Inside a robot palm something must hold the thumb's swing shaft and the drive that turns it. 600 a year.

Datum: hand centreline; x from the wrist, y toward the palm, z toward the thumb.
- Frame: face at y = -6; M3 screws from behind at x = 105, z = ±18, reaching 6 mm in.
- Shaft: 4.96 mm, turns 70° at y = 20.5, z = 22.
- Thumb arm turns against x = 100. Its 4 mm pin, 7 mm from the shaft, reaches 3.9 mm in; it must stop the swing at both ends, from pointing at the frame to 70° toward -z.
- Swing drive: lies along z, 12 mm wide and 24 mm deep, centred on y = 12.7, seats at x = 110; M2 threads at z = 0.25 and -27.75.
- Palm cover: M2 screw at x = 105, z = -8, seat at y = 18.7.
- Wires from four finger drives pass between frame and swing drive.

A handshake pushes the thumb sideways with 100 N, 41 mm from the shaft.

Shaft and drive stand off the frame, and wires must pass beneath, so the part is a small bridge: a 10 mm thick outline in 6061-T6, milled and drilled. Its two feet leave an opening 30 mm wide and 14.7 mm high.

The handshake acts 67 mm above the frame. 100 N × 67 mm over feet screws 36 mm apart is about 190 N each, easy for M3.

The shaft runs directly in a reamed bore, 10 mm long. Hard anodising, 25 µm, gives it a wearing surface without a bush.

For the stop, a curved slot in the rear face takes the pin. It is 5 mm wide and 4.5 mm deep, and its ends meet the pin just as the 70° are used up. The pin presses with 4.1 N m / 7 mm = 590 N, about 38 MPa on the slot's end.

The drive's two M2 screws pass through from behind.

The part in FreeCAD (millimetres):

```python
"""Thumb bridge. Its x and y are the hand's y and z; z = 0 is its rear face, at the hand's x = 100, and z rises away from the wrist."""

import math
import FreeCAD as App
import Part
from FreeCAD import Vector

CLEAR = {2: 2.4, 2.5: 2.9, 3: 3.4, 4: 4.5, 5: 5.5, 6: 6.6, 8: 9}
PITCH = {2: 0.4, 2.5: 0.45, 3: 0.5, 4: 0.7, 5: 0.8, 6: 1, 8: 1.25, 10: 1, 14: 0.75, 15: 1, 20: 1.5}   # fine from M10: sockets and shaft nuts
DRILL_POINT = 140
FRAME_Y = -6
SHORT_CASE = {"length": 34, "holes": (3, 3)}   # holes: from the front and from the rear
ACTUATOR_W = 12
THUMB_AXIS = (20.5, 22)
THUMB_SWING_RANGE = 70
BRIDGE_X = 100
BRIDGE_T = 10
THUMB_SHAFT = 5
SWING_LINE = 7.8
SWING_CASE = 3.25
STOP_R = 7
STOP_D = 4
STOP_OUT = 4
STOP_SLOT = 5
HEEL_BOSS = (BRIDGE_X + BRIDGE_T / 2, -8)


def polar(r, angle):
    return Vector(r * math.cos(math.radians(angle)), r * math.sin(math.radians(angle)), 0)


def pilot(kind, d, depth):
    """Diameter and full depth of the drill that goes before a tap or reamer."""
    if "tap" in kind:
        return d - PITCH[d], depth + 1.5 * PITCH[d] + 0.1
    return round(d - 0.2, 1), depth + 0.6


def drill(part, table):
    """Cuts a table of holes in the part."""
    for name, kind, spots, inward, d, depth in table:
        for spot in spots:
            part = part.cut(Part.makeCylinder(d / 2, depth, spot, inward))
            if kind.startswith("blind"):
                core, deep = pilot(kind, d, depth)
                point = core / 2 / math.tan(math.radians(DRILL_POINT / 2))
                part = part.cut(Part.makeCylinder(core / 2, deep, spot, inward))
                part = part.cut(Part.makeCone(core / 2, 0.1, point, spot + inward * deep, inward))
    return part


def case_screws(case, front):
    """Where a drive's two mounting screws lie along it; front is the place of its front face."""
    return front - case["holes"][0], front - case["length"] + case["holes"][1]


BRIDGE_SPOTS = [(BRIDGE_X + BRIDGE_T / 2, z) for z in (-18, 18)]
SWING_Y = THUMB_AXIS[0] - SWING_LINE
BRIDGE_TOP = SWING_Y + ACTUATOR_W / 2


def rounded_outline(*corners):
    """A polygon of (x, y, corner radius)."""
    points = [Vector(x, y, 0) for x, y, r in corners]
    arcs = []
    for i, (x, y, r) in enumerate(corners):
        corner = points[i]
        before = (points[i - 1] - corner).normalize()
        after = (points[(i + 1) % len(points)] - corner).normalize()
        half = before.getAngle(after) / 2
        reach = r / math.tan(half)
        middle = corner + (before + after).normalize() * (r / math.sin(half) - r)
        arcs.append((corner + before * reach, middle, corner + after * reach))
    edges = []
    for i, (start, middle, end) in enumerate(arcs):
        edges.append(Part.LineSegment(arcs[i - 1][2], start).toShape())
        edges.append(Part.Arc(start, middle, end).toShape())
    return Part.Face(Part.Wire(edges))


SWING_SPOTS = [(SWING_Y, z) for z in case_screws(SHORT_CASE, SWING_CASE)]
# name, kind, spots, direction into the part, diameter, depth
BRIDGE_HOLES = [("shaft", "ream", [Vector(*THUMB_AXIS, BRIDGE_T)], Vector(0, 0, -1), THUMB_SHAFT, BRIDGE_T),
                ("actuator screws", "drill", [Vector(y, z, BRIDGE_T) for y, z in SWING_SPOTS], Vector(0, 0, -1), CLEAR[2], BRIDGE_T),
                ("feet", "blind tap", [Vector(FRAME_Y, z, BRIDGE_T / 2) for x, z in BRIDGE_SPOTS], Vector(1, 0, 0), 3, 7),
                ("shell screw", "blind tap", [Vector(BRIDGE_TOP, HEEL_BOSS[1], BRIDGE_T / 2)], Vector(-1, 0, 0), 2, 5)]
STOP_PLAY = math.degrees((STOP_SLOT - STOP_D) / 2 / STOP_R)
STOP_ARC = 180 + STOP_PLAY, 180 + THUMB_SWING_RANGE - STOP_PLAY


def thumb_bridge_outline():
    under, end, (y, z) = BRIDGE_TOP - 10, SWING_SPOTS[1][1] - 2.8, THUMB_AXIS
    return rounded_outline((FRAME_Y, -21, 0.5), (FRAME_Y + 11, -21, 3), (under + 1, end, 2), (BRIDGE_TOP, end, 5), (BRIDGE_TOP, z - 16, 3), (y + 4.5, z - 9, 4), (y + 4.5, z + 4.5, 4.5),
                           (under, z + 4.5, 3), (under - 4, 21, 3), (FRAME_Y, 21, 0.5), (FRAME_Y, 15, 0.5), (under, 15, 3), (under, -15, 3), (FRAME_Y, -15, 0.5))


def stop_slot_outline():
    axis = Vector(*THUMB_AXIS, 0)
    first, last = STOP_ARC
    middle = (first + last) / 2
    inner, outer = STOP_R - STOP_SLOT / 2, STOP_R + STOP_SLOT / 2
    first_tip = polar(STOP_R, first) + polar(STOP_SLOT / 2, first - 90)
    last_tip = polar(STOP_R, last) + polar(STOP_SLOT / 2, last + 90)
    arcs = [(polar(outer, first), polar(outer, middle), polar(outer, last)),
            (polar(outer, last), last_tip, polar(inner, last)),
            (polar(inner, last), polar(inner, middle), polar(inner, first)),
            (polar(inner, first), first_tip, polar(outer, first))]
    return Part.Face(Part.Wire([Part.Arc(*[axis + p for p in arc]).toShape() for arc in arcs]))


bridge = thumb_bridge_outline().extrude(Vector(0, 0, BRIDGE_T))
bridge = bridge.cut(stop_slot_outline().extrude(Vector(0, 0, STOP_OUT + 0.5)))
bridge = drill(bridge, BRIDGE_HOLES)

result = bridge
Part.show(result)
```
